At the front of a robot's left side, as one faces it, four things meet in one small fitting, of which we need one a year. The datum is the middle of a hole that runs across the robot and takes the side panel's snap pin (4.88 mm) from outside. From behind comes the arm that carries the fitting, a 4.8 mm cross axle running fore and aft whose end is 4.2 mm behind the datum. A second cross axle, a strut, crosses the same fore-and-aft line 8 mm ahead of the datum and falls outward at 45°. A third, short one is pushed in from the front, parallel to the arm. Its axis is 6 mm from that crossing, down and inward at right angles to the strut, and its flange rests 11.9 mm ahead of the datum. The axles' cross arms are 1.82 mm thick; on the arm they stand upright and level, on the strut one pair lies fore and aft. Lifting the robot by its panels puts about 3 N on the pin.

Four holes in three directions within about 24 mm would take several set-ups to machine. Printed in PA12 powder, it is one piece without supports.

The pin hole lies in a round eye 7.4 mm across and 7.8 mm long, counterbored at both ends so that the pin's collar sinks in and its lip snaps out. It is drilled after printing. Behind it a 7.2 mm tube takes the arm in a socket 7.9 mm deep, long enough to hold the fitting straight.

Ahead of the eye is a 7.8 mm round head, with the strut's cross hole right through it, so the strut can be pushed up from below once the nose is in place. A second round of 7.8 mm, merged with the head, holds the short axle. With axes 6 mm apart and holes 4.8 mm across, 1.2 mm of wall remains between the two. In the model, all cross holes grip the axles' arms by 0.06 mm. Printed slots scatter by 0.1 mm or more either way, so that alone doesn't make the grip sure: print the fitting in one run with slots of 1.6, 1.7, 1.76 and 1.85 mm, and keep the one that takes all three axles by hand and holds them.

The model, in build123d:

```python
"""Strut foot left."""

from functools import cache
from build123d import *

M = 8.0                                   # one module: the pitch of holes and studs
BEAM_W = 7.4
BEAM_T = 7.8
TUBE_D = 7.2
HOLE_D, CBORE_D, CBORE_H = 4.9, 6.2, 0.8
LEAD_IN = 0.3                             # the chamfer at the mouth of every pin hole and cross hole
AXLE_D = 4.8
GRIP_ARM = 1.76                           # the slot of a printed cross hole, 0.06 narrower than an axle's arm of 1.82
CROSS_D = AXLE_D                          # a cross hole grips the arms' flanks, not their tips
PLAY = 0.1                                # a face stands this far inside its cell of the grid
STUD_OFFSET = 6.0
CUT = Mode.SUBTRACT


def turned(outline, axis=Axis.Z):
    """An outline revolved: points (r, z) about Z, or (x, r) about X."""
    with BuildPart() as body:
        with BuildSketch(Plane.XZ if axis == Axis.Z else Plane.XY):
            Polygon(*outline, align=None)
        revolve(axis=axis)
    return body.part


def post(x, y, d, z0, z1):
    """A round boss or hole about (x, y)."""
    return Pos(x, y) * turned([(0, z0), (d / 2, z0), (d / 2, z1), (0, z1)])


def tube(start, way, length, d=TUBE_D):
    """A round body from a point along a way, with a chamfer at its far end."""
    return Plane(start, z_dir=way) * turned([(0, 0), (d / 2, 0), (d / 2, length - LEAD_IN), (d / 2 - LEAD_IN, length), (0, length)])


def hole_mouth(face, way):
    """The outline of a pin hole from its face inward: the counterbore and the lead-in."""
    r, floor = HOLE_D / 2, face + way * CBORE_H
    return [(0, face), (CBORE_D / 2, face), (CBORE_D / 2, floor), (r + LEAD_IN, floor), (r, floor + way * LEAD_IN)]


@cache
def pin_hole(length=BEAM_T):
    """The room of a standard pin hole along Z, counterbored at both ends."""
    return turned([*hole_mouth(length / 2, -1), *hole_mouth(-length / 2, 1)[::-1]])


@cache
def cross_socket(depth, slot=GRIP_ARM):
    """A cross hole from a face at the origin along Z. Its mouth flares on tips and flanks, and turns an axle that comes 7 degrees off into line."""
    flare, arm, r = min(depth / 4, 1), slot / 2, CROSS_D / 2
    with BuildPart() as room:
        for plane in (Plane.XZ, Plane.YZ):
            with BuildSketch(plane):
                Polygon((-arm - LEAD_IN, 0), (arm + LEAD_IN, 0), (arm, flare), (arm, depth), (-arm, depth), (-arm, flare), align=None)
            extrude(amount=M, both=True)
        add(turned([(0, 0), (r + LEAD_IN / 2, 0), (r, flare), (r, depth), (0, depth)]), mode=Mode.INTERSECT)
    return room.part


@cache
def cross_hole(length=BEAM_T, slot=GRIP_ARM):
    """A cross hole along Z through a piece of that thickness."""
    with BuildPart() as room:
        with Locations((0, 0, -length / 2)):
            add(cross_socket(length / 2, slot))
        mirror(about=Plane.XY)
    return room.part


@cache
def eye():
    """The round boss of one pin or cross hole, along Z."""
    return post(0, 0, BEAM_W, -BEAM_T / 2, BEAM_T / 2)


@cache
def make_connector(sockets, hole):
    """An eye along Z with a "pin" or a "cross" hole, and one or two axle sockets along X."""
    end = 1.5 * M - PLAY
    with BuildPart() as connector:
        add(eye())
        for turn in (0, 180)[:sockets]:
            add(turned([(1, 0), (1, TUBE_D / 2 - 0.3), (M / 2, TUBE_D / 2), (end - 0.3, TUBE_D / 2), (end, TUBE_D / 2 - 0.3), (end, 0)], Axis.X), rotation=(0, 0, turn))
            with Locations(Rot(Z=turn) * Pos(end, 0, 0) * Rot(Y=-90)):
                add(cross_socket(end - M / 2), mode=CUT)
        add(pin_hole() if hole == "pin" else cross_hole(), mode=CUT)
    return connector.part


def strut_way(side):
    return Vector(side, 0, -1).normalized()


@cache
def make_strut_foot(side):
    """The end of the arm that holds a side panel: the eye of the panel's pin on X, and an axle socket behind it. The strut's hole runs through its head; down and inward from that is the short axle's."""
    ahead, stud = Vector(0, -1, 0), strut_way(-side) * STUD_OFFSET
    with BuildPart() as foot:
        with Locations(Plane((0, 0, 0), -ahead, (1, 0, 0))):
            add(make_connector(1, "pin"))
        add(tube(ahead * 3.2, ahead, 1.5 * M - PLAY - 3.2, BEAM_T))
        add(tube(stud + ahead * (M / 2 + PLAY), ahead, BEAM_T))
        with Locations(Plane(ahead * M, ahead, strut_way(side))):
            add(cross_hole(), mode=CUT)
        with Locations(Plane(stud + ahead * M, strut_way(side), ahead)):
            add(cross_hole(), mode=CUT)
    return foot.part


result = make_strut_foot(-1)
```
